Hold down a 38 kg battery in a driving robot. The pack is 250 wide (x), 270 long (y, the driving direction) and 290 high. It stands on a 3 mm tray on a steel floor, and the tray's sides hold it in x but not in y. Datum: the pack's centre, at floor level.

Two sunk handles in the lid begin at x ±47 and must stay free; so must the plugs on one end face, which begin at x ±51. The floor has M6 threads at x ±25, y ±156, reached from above only. The pack's height varies by a millimetre or so, and it mustn't rattle. The hardest stop is 2.5 m/s², about 95 N along y. 100 a year.

One hoop over the pack does both jobs: its top holds the battery down and its legs stop it in the driving direction. It is bent from 80 × 3 flat bar in S235. At 80 wide it passes between the handles with 7 mm to spare on each side, and clears the plugs by 11.

The legs stand 270.4 apart, so the pack has 0.2 at each end. The top's underside is at 297, 4 above the lid; a 6 mm foam strip squeezed into that gap takes up the height tolerance and stops the rattle.

Each foot turns outward for two M6 screws from above. If one leg alone took the 95 N at the pack's mid-height, bending at its foot would be 95 × 148 / 120 = 117 MPa, half the yield. Bend radii equal the thickness, which bar of this grade takes cold.

The model, in CadQuery:

```python
"""Battery strap."""

import cadquery as cq

CLEAR = {3: 3.4, 4: 4.5, 5: 5.5, 6: 6.6, 8: 9, 10: 11}  # ISO 273 medium
LIGHT_SHEET = 3
BATTERY = (250, 270, 290)
STRAP_FOOT = 26
PAD_FITTED = 4
STRAP_W, STRAP_SPAN, STRAP_H = 80, BATTERY[1] + 0.4, BATTERY[2] + LIGHT_SHEET + PAD_FITTED
STRAP_SCREWS = (50, BATTERY[1] + 2 * STRAP_FOOT - 10)


def bends(y, z):
    """Selects the pair of bend edges across the strap at -y and y, at height z."""
    return cq.selectors.BoxSelector((-1, -y - 1, z - 1), (1, y + 1, z + 1))


y, top, t = STRAP_SPAN / 2, STRAP_H, LIGHT_SHEET
end = y + t + STRAP_FOOT

strap = (
    cq.Workplane("YZ")
    .polyline([
        (-end, 0), (-y, 0), (-y, top), (y, top), (y, 0), (end, 0),
        (end, t), (y + t, t), (y + t, top + t), (-y - t, top + t), (-y - t, t), (-end, t),
    ])
    .close()
    .extrude(STRAP_W / 2, both=True)
)

# inside of each bend t, outside 2 * t
strap = (
    strap
    .edges(bends(y + t, top + t)).fillet(2 * t)
    .edges(bends(y, top)).fillet(t)
    .edges(bends(y + t, t)).fillet(t)
    .edges(bends(y, 0)).fillet(2 * t)
)

screw_holes = (
    cq.Workplane("XY")
    .rarray(*STRAP_SCREWS, 2, 2)
    .circle(CLEAR[6] / 2)
    .extrude(LIGHT_SHEET)
)

result = strap.cut(screw_holes)
```
